- Floor of a six-rotor drone's hub. It ties six arms together and carries a circuit board.
- Datum: hub centre, x toward the tail. Arms leave at 30, 90, 150, 210, 270 and 330 degrees.
- Each arm's root block, 62 mm wide and from 113 to 172 mm out, stands on the plate. It has M5 bolts at 122 and 160 mm out, 25.5 mm to each side.
- M3 screws: four for the circuit board at 58 mm radius and four for the lower shell at 128 mm, all at 60, 120, 240 and 300 degrees; two for a camera at x -130, y ±18.
- Cable grommets for a 2 mm panel: a 40 mm hole at x 102 and a 20 mm hole at x -88.
- Worst load: each arm pulls outward with 4.0 kN.
- Outdoors, with chemical mist. 250 a year.

Everything this plate does lies in one plane, so I laser-cut it from 6061-T6 sheet and anodise it. No tool is needed for 250 a year.

The grommets want 2 mm, and the load allows it. Four bolts share 4.0 kN, so each bears with 1,000/(5 x 2) = 100 MPa. The outline is a hexagon of 280 mm across flats with its corners toward the arms. A tongue 66 mm wide carries each corner out to 171 mm, under all but the last millimetre of the root block. Two bolt holes side by side leave 55 mm of the tongue, so the stress there is at most 4,000/110 = 36 MPa.

Bolt holes are 5.5 mm and screw holes 3.4 mm. Outer corners are rounded to 8 mm. Apart from the grommet and screw holes the middle stays closed, which keeps spray from below out of the hub.

CAD program (FreeCAD, mm):

```python
"""Lower plate."""

import math
import FreeCAD as App
import Part
from FreeCAD import Vector

ARM_ANGLES = (30, 90, 150, 210, 270, 330)  # the first, third and fifth rotor turn anticlockwise
CLEAR = {3: 3.4, 4: 4.5, 5: 5.5, 6: 6.6}
PLATE_T, PLATE_FLAT, PLATE_TIP, PLATE_TONGUE, PLATE_CORNER = 2, 140, 171, 66, 8
ROOT_BOLT_Y = 25.5
ROOT_BOLTS = [(r, side * ROOT_BOLT_Y) for r in (122, 160) for side in (1, -1)]
TAIL_HOLE_X = 102
TAIL_HOLE_D = 40
NOSE_HOLE_X = -88
NOSE_HOLE_D = 20
FLOOR_HOLES = [(TAIL_HOLE_X, TAIL_HOLE_D), (NOSE_HOLE_X, NOSE_HOLE_D)]
SHELL_SCREW_R = 128
BOARD_SCREW_R = 58
CAMERA_SCREWS = [(-130, side * 18) for side in (1, -1)]


def polar(r, degrees):
    return (r * math.cos(math.radians(degrees)), r * math.sin(math.radians(degrees)))


def turned(point, degrees):
    x, y = point
    v = App.Rotation(Vector(0, 0, 1), degrees).multVec(Vector(x, y, 0))
    return (v.x, v.y)


def plate_outline():
    half = PLATE_TONGUE / 2
    # where the side of a tongue meets the flat of the hexagon
    root = (PLATE_FLAT - half * math.sin(math.radians(30))) / math.cos(math.radians(30))
    tongue = [(root, -half), (PLATE_TIP, -half), (PLATE_TIP, half), (root, half)]
    points = [Vector(*turned(p, angle), 0) for angle in ARM_ANGLES for p in tongue]
    return Part.Face(Part.makePolygon(points + points[:1]))


def hole(point, d):
    x, y = point
    return Part.makeCylinder(d / 2, PLATE_T, Vector(x, y, 0))


SHELL_SCREWS = [polar(SHELL_SCREW_R, angle) for angle in (60, 120, 240, 300)]
BOARD_SCREWS = [polar(BOARD_SCREW_R, angle) for angle in (60, 120, 240, 300)]
FLOOR_SCREWS = [*SHELL_SCREWS, *BOARD_SCREWS, *CAMERA_SCREWS]

plate = plate_outline().extrude(Vector(0, 0, PLATE_T))
corners = [e for e in plate.Edges if e.BoundBox.ZLength > PLATE_T / 2]
plate = plate.makeFillet(PLATE_CORNER, corners)

holes = [hole(turned(bolt, angle), CLEAR[5]) for angle in ARM_ANGLES for bolt in ROOT_BOLTS]
holes += [hole((x, 0), d) for x, d in FLOOR_HOLES]
holes += [hole(screw, CLEAR[3]) for screw in FLOOR_SCREWS]

result = plate.cut(holes)
Part.show(result)
```
